- Closes the rear of a gripper's cylinder and stops the piston at the end of its opening stroke.
- Datum: a shoulder in the body where the 10 mm bore, with a 1.3 mm long lead-in, steps out to 12 mm.
- A DIN 472 ring for a 12 mm bore holds the plug; the ring's inner face is 1.7 mm behind the shoulder. The ring must always snap fully home.
- The piston's end, 5.9 mm across, must stop 5.5 mm ahead of the shoulder.
- Air enters through a 1.2 mm hole in the bore wall, centred 5.5 mm ahead of the shoulder, and must not be shut off.
- O-ring 7.5 × 1.5 mm; 7 bar, or 55 N on the plug.
- Dealers take it out from the rear. 1,500 a year.

With 55 N to carry and no sliding, 6061-T6 is enough. The plug is turned from bar and tapped from the rear.

Its flange is 11.9 mm across and 1.5 mm thick in a 1.7 mm space. The 0.2 mm of end play lets the ring seat at every tolerance, and air pressure then holds the plug back against it.

The 9.92 mm body seals in the 10 mm bore, ahead of the lead-in. A groove 7.6 mm across squeezes the ring (1.5 − 1.2) / 1.5 = 20 %, which is acceptable because this seal does not slide.

The body ends 0.4 mm short of the air hole. Only a 6 mm nose, about 1 mm long, goes on to meet the piston, so air passes round it. An M3 thread in the rear takes a screw to draw the plug.

The model, in CadQuery:

```python
"""Bore plug, along z toward the rear.

z = 0 is the front of the plug's 9.92 mm body, 4.5 mm ahead of the shoulder when the plug lies against the ring.
Names with an X are places from the front face of the gripper's body, where the shoulder is at 35.4.
"""

import math
import cadquery as cq

TO_CLOSED, TO_OPEN = 0.4, 1.8  # each jaw's travel to closed and to open from its place as modelled; the two jaws together open over 4 after backlash and tolerances
CAM_ANGLE = 35  # from the piston's axis
SLOPE = math.tan(math.radians(CAM_ANGLE))
ROD_TO_OPEN = TO_OPEN / SLOPE
M3 = 3
M3_TAP_DRILL = 2.5
SLOT_L = 10.5
RING_GROOVE_W = 1.1
RING_GROOVE_X = 37
DRIVER_L = 6.8
DRIVER_PILOT_DEPTH = 1
CAM_X, CAM_Z = SLOT_L / 2, (TO_CLOSED - TO_OPEN) / 2  # the middle of the jaw's cam slot, which the rib on the piston's driver passes at half stroke
DRIVER_X = CAM_X + CAM_Z / SLOPE
PISTON_X = DRIVER_X + DRIVER_L / 2 - DRIVER_PILOT_DEPTH
ROD_L = 12.3
PISTON_L = 5.2
GROOVE_W = 2
SPIGOT_L = 3.2
PISTON_REAR = ROD_L + PISTON_L
PISTON_END = PISTON_REAR + SPIGOT_L
PLUG_D, PLUG_L, PLUG_EDGE = 9.92, 6.2, 0.3
PLUG_FLANGE_D, PLUG_FLANGE_T, PLUG_FLANGE_EDGE = 11.9, 1.5, 0.2  # its end play lets the ring snap fully into the groove
PLUG_GROOVE_D, PLUG_GROOVE_Z, PLUG_NOSE_D = 7.6, 1.9, 6  # 20 % squeeze
PULLER_THREAD, PULLER_DRILL_DEPTH = 3, 4.2  # an M3 screw draws the plug out
RING_T = 1
RING_X = RING_GROOVE_X + RING_GROOVE_W - RING_T
PLUG_FACE_X = RING_X - PLUG_L  # the plug lies against the ring, just clear of its shoulder
PLUG_NOSE_L = PLUG_FACE_X - (PISTON_X + PISTON_END + ROD_TO_OPEN)  # its end is the stop for opening

e, groove = PLUG_EDGE, (PLUG_GROOVE_Z - GROOVE_W / 2, PLUG_GROOVE_Z + GROOVE_W / 2)
flange = PLUG_L - PLUG_FLANGE_T
plug = (
    cq.Workplane("XZ")
    .polyline([
        (0, -PLUG_NOSE_L), (PLUG_NOSE_D / 2 - e, -PLUG_NOSE_L), (PLUG_NOSE_D / 2, e - PLUG_NOSE_L), (PLUG_NOSE_D / 2, 0),
        (PLUG_D / 2 - e, 0), (PLUG_D / 2, e),
        (PLUG_D / 2, groove[0]), (PLUG_GROOVE_D / 2, groove[0]), (PLUG_GROOVE_D / 2, groove[1]), (PLUG_D / 2, groove[1]),
        (PLUG_D / 2, flange), (PLUG_FLANGE_D / 2 - PLUG_FLANGE_EDGE, flange), (PLUG_FLANGE_D / 2, flange + PLUG_FLANGE_EDGE),
        (PLUG_FLANGE_D / 2, PLUG_L), (0, PLUG_L),
    ])
    .close()
    .revolve(360, (0, 0), (0, 1))
    .faces(">Z").workplane(origin=(0, 0, PLUG_L))
    .cboreHole(M3_TAP_DRILL, M3, PULLER_THREAD, PULLER_DRILL_DEPTH)
)

result = plug
```
